This part carries a gearmotor on the frame and lets it slide to tension the chain. The datum is the output shaft's axis, with z = 0 on the gearbox face and x pointing away from the driven wheel.

- Gearbox: 80 mm face, 60 mm pilot 3 mm high, four M6 on a 70 mm circle at 45°, screw heads 10.5 mm across.
- Frame plate: face at z = 52, 6 mm thick, with slots along x for M6 x 20 screws and 1.6 mm washers at (30.2, ±36) and (-30, ±47).
- Tension screw: M6, along x from the +x side, at z = 41.
- Pinion with chain: 35 mm radius, chain centred at z = 22 and leaving toward -x.
- A cover 107 mm wide inside laps over the -x end.

The chain pulls up to 2.35 kN; the gearmotor weighs 5.6 kg. Outdoor use, 80 pieces a year.

Gearbox pilot, pinion space and frame face have to stay square to one another, so I mill the mount from one block of 6061-T6. At 80 a year a casting pattern isn't needed.

It is a horseshoe, open toward the wheel for the chain. The gearbox screw heads reach a radius of 35 + 5.25 = 40.25 mm, so the pocket has a 41 mm radius, which also clears the chain by 6 mm. Outside it is 53 mm, half a millimetre inside the cover on each flank. The 12 mm wall between them takes the M6 threads, 15 mm deep, for the 12.4 mm of screw that passes plate and washer.

Along z, the chain pulls 19 mm from the tension screw's line: 2350 x 0.019 = 45 N m. Over the 60 mm between the screw pairs that is about 750 N a pair. The taut strand also runs 28.5 mm to one side of that line, the pinion's pitch radius: 2350 x 0.0285 = 67 N m, which twists the mount on the plate and puts 1.1 kN a pair sideways on the slots. M6 bears both easily. The floor is 6 mm thick and bored 60 mm for the pilot.

The model, in CadQuery:

```python
"""Motor mount. Takes the gearbox on z = 0 and closes round the pinion; open to the rear for the chain."""

import math
import cadquery as cq

SIDES = (1, -1)
PITCH = {3: 0.5, 4: 0.7, 5: 0.8, 6: 1, 10: 1.5, 12: 1.75, 16: 2}
CLEAR = {3: 3.4, 4: 4.5, 5: 5.5, 6: 6.6, 10: 11}
EDGE = 0.5  # lead-in chamfer
MOUNT_R, MOUNT_INNER_R, MOUNT_BACK, MOUNT_H, MOUNT_FLOOR, MOUNT_TAP = 53, 41, 45, 52, 6, 15
MOUNT_BOLT_R = (MOUNT_R + MOUNT_INNER_R) / 2
MOUNT_BOLTS = [(x, s * y) for x, y in ((MOUNT_BOLT_R * math.cos(math.radians(50)), MOUNT_BOLT_R * math.sin(math.radians(50))), (-30, MOUNT_BOLT_R)) for s in SIDES]
DRAW_Z = 11
GEARBOX_PILOT = 60
GEARBOX_PCD = 70


def horseshoe(r, back, z=0):
    """A half circle ahead of the origin with straight flanks behind it."""
    return (
        cq.Workplane("XY", origin=(0, 0, z))
        .moveTo(0, -r)
        .threePointArc((r, 0), (0, r))
        .lineTo(-back, r)
        .lineTo(-back, -r)
        .close()
    )


def tapped(body, plane, places, d, depth):
    """A blind thread, with its core hole three pitches deeper."""
    body = body.copyWorkplane(plane).pushPoints(places).hole(d, depth)
    return body.copyWorkplane(plane).pushPoints(places).hole(d - PITCH[d], depth + 3 * PITCH[d])


mount = (
    horseshoe(MOUNT_R, MOUNT_BACK)
    .extrude(MOUNT_H)
    .cut(horseshoe(MOUNT_INNER_R, MOUNT_BACK, MOUNT_FLOOR).extrude(MOUNT_H))
)
mount = mount.faces("<Z").workplane(origin=(0, 0, 0)).pushPoints([(0, 0)]).hole(GEARBOX_PILOT)
mount = mount.faces("<Z").edges("%CIRCLE").edges(cq.selectors.RadiusNthSelector(0)).chamfer(EDGE)
mount = (
    mount.faces("<Z")
    .workplane(origin=(0, 0, 0))
    .polarArray(GEARBOX_PCD / 2, 45, 360, 4)
    .hole(CLEAR[6])
)
mount = tapped(mount, cq.Workplane("XY", origin=(0, 0, MOUNT_H)), MOUNT_BOLTS, 6, MOUNT_TAP)
mount = (
    mount.copyWorkplane(cq.Workplane("YZ", origin=(MOUNT_R, 0, MOUNT_H - DRAW_Z)))
    .pushPoints([(0, 0)])
    .hole(6, MOUNT_R - MOUNT_INNER_R + 1)
)

result = mount
```
